A bait boat of up to 7.5 kg loaded is to make about 1 m/s on two propellers; this is the port one. Its shaft gives 0.05 N m at 7,000 rpm, and 0.14 N m at the current limit. It also runs astern, for steering. Seen from behind, it drives the boat ahead when it turns clockwise. The shaft ends in a right-hand M4 thread that stands 7.3 mm out of a lock nut, and the nut jams against whatever is screwed on. From the nut's face there are 45 mm of room aft, and the hull's flat underside passes 27 mm above the shaft. Sand and bits of weed get through the guard. 5,000 a year.

The room allows a radius of 27 mm. I take a diameter of 42 mm, which leaves 6 mm to the hull, and a pitch of 26 mm. At 117 turns a second the pitch speed is 3 m/s, three times what is asked, and the thrust standing still should be about 10 N. Both are to be tested in the water.

It has three right-hand blades, about 1.6 mm thick at the hub and 0.9 mm at the tip. Each carries some 3.4 N about 10 mm out from the hub, which together with its drag gives about 15 MPa at its root. The sections are alike on both faces, so it also works astern.

Glass-filled nylon is stiff enough at these thicknesses and is moulded in one shot, gated at the hub's tip. But an M4 thread cut in nylon would wear under reversing torque. The 10 mm hub therefore has a 5.6 mm hole for a brass heat-set insert, 8 mm long, and the lock nut jams against that.

The model, in build123d:

```python
"""Port propeller."""

import math
from build123d import *

DRAFT = 0.5  # degrees, in the insert's cored hole
PROP_D = 42
PROP_PITCH = 26
PROP_HUB = (10, 12, 18)
BLADES = 3
PROP_INSERT = (5.6, 8)
BLADE = [(3.5, 6, 2.2), (7, 9.5, 2), (11, 13.5, 1.7), (15, 15, 1.4), (18, 13, 1.2), (20, 8.5, 1), (PROP_D / 2 - 0.2, 3.5, 0.9)]  # radius, width square to the shaft, thickness along the shaft


def tan(angle):
    return math.tan(math.radians(angle))


def post(d, height, draft=DRAFT):
    """A drafted pin from z = 0, up or down, that starts d across and widens."""
    return Solid.make_cone(d / 2, d / 2 + abs(height) * tan(draft), abs(height), Plane.XY if height > 0 else Plane.YX)


def turned(outline):
    """A round piece about z from its (radius, z) outline."""
    with BuildPart() as piece:
        with BuildSketch(Plane.XZ):
            Polygon(*outline, align=None)
        revolve(axis=Axis.Z)
    return piece.part


def blade_rise(radius, y, hand):
    """The height of the blade's middle over the hub's foot, at y across the blade."""
    return PROP_HUB[1] / 2 + hand * y * PROP_PITCH / (2 * math.pi * radius)


def blade_section(radius, width, thick, hand):
    def spot(y, t):
        return Vector(radius, y, blade_rise(radius, y, hand) + t)
    a, b, land = -width / 2, width / 2, 0.35
    return Face(Wire([Edge.make_three_point_arc(spot(a, land), spot(0, thick / 2), spot(b, land)), Edge.make_line(spot(b, land), spot(b, -land)),
                      Edge.make_three_point_arc(spot(b, -land), spot(0, -thick / 2), spot(a, -land)), Edge.make_line(spot(a, -land), spot(a, land))]))


hand = 1

d, length, tip = PROP_HUB
with BuildPart() as blade:
    loft([blade_section(*row, hand) for row in BLADE])
with BuildPart() as prop:
    add(turned([(0, 0), (d / 2 - 0.06, 0), (d / 2, length / 2), (d / 2 - 0.06, length), (1.5, tip), (0, tip)]))
    with PolarLocations(0, BLADES):
        add(blade.part)
    add(post(PROP_INSERT[0], PROP_INSERT[1] + 1, -DRAFT), mode=Mode.SUBTRACT)  # the standard hole for an M4 heat-set insert
    add(Pos(0, 0, PROP_INSERT[1] + 1) * Solid.make_cone(2.4, 1, tip - PROP_INSERT[1] - 4), mode=Mode.SUBTRACT)

result = prop.part
```
